- Supports a robot's long plastic side cover on the shelf over its wheels, three to a side.
- Datum: top of the 2 mm shelf, on the axis of an M5 thread that this part must offer downward. In the middle place a screw clamps it; in the outer two a screw head serves as a peg in a slot.
- The shelf ends 14.3 mm outboard of the datum.
- Cover wall: 28 mm up, its inner face stands 29.5 mm outboard and leans inboard by 10° going up. Below 20 mm it turns back inboard by 21°.
- Nothing may show on the cover's outside.
- Load: about 50 N, a fifth of a person's 240 N push on the cover.
- Spray and dirt from the tyres.
- 720 a year, the same part in all places.

With nothing allowed to show outside, the block is bonded to the cover's inner face. One 12 mm deep hole takes an M5 threaded insert, which accepts either the clamping screw or the peg, so a single part serves all six places.

The bonded face starts 28 mm up, above the wall's bend, and runs to 72 mm at the wall's 10°. It is 40 mm wide, nearly 1800 mm², so 50 N makes about 0.03 MPa on average. A 0.1 mm gap is left for adhesive.

Below that face the block draws back to 14 mm at the shelf. It ends just inside the shelf's edge and stays clear of the wall where that turns in. The foot is 24 mm deep and 16 mm high at its inner edge.

Printed in ASA on its side, its layers run from the foot up into the bonded face, along the load. ASA also stands the weather above the tyres.

CAD program (CadQuery, mm):

```python
"""Shell block. Bonded inside the shell's wall, just above its widest line."""

import math
import cadquery as cq


def cos(degrees):
    return math.cos(math.radians(degrees))


def tan(degrees):
    return math.tan(math.radians(degrees))


LINER_Z = 348
BLOCK_X = 340
WALL = 3
SIDE_LEAN = 10
GLUE = 0.1
SHELL_HALF = 374
SHELL_WIDEST_Z = 368
SHELL_TUCK = 21


def shell_outer_x(z):
    return SHELL_HALF - abs(z - SHELL_WIDEST_Z) * tan(SIDE_LEAN if z > SHELL_WIDEST_Z else SHELL_TUCK)


inner = [(shell_outer_x(z) - (WALL + GLUE) / cos(SIDE_LEAN) - BLOCK_X, z - LINER_Z) for z in (376, 420)]
block = (
    cq.Workplane("XZ")
    .polyline([(-10, 0), (14, 0), *inner, (inner[1][0] - 4, inner[1][1]), (8, 30), (-10, 16)])
    .close()
    .extrude(20, both=True)
    .cut(cq.Workplane("XY").circle(3).extrude(12))  # M5 insert
)

result = block
```
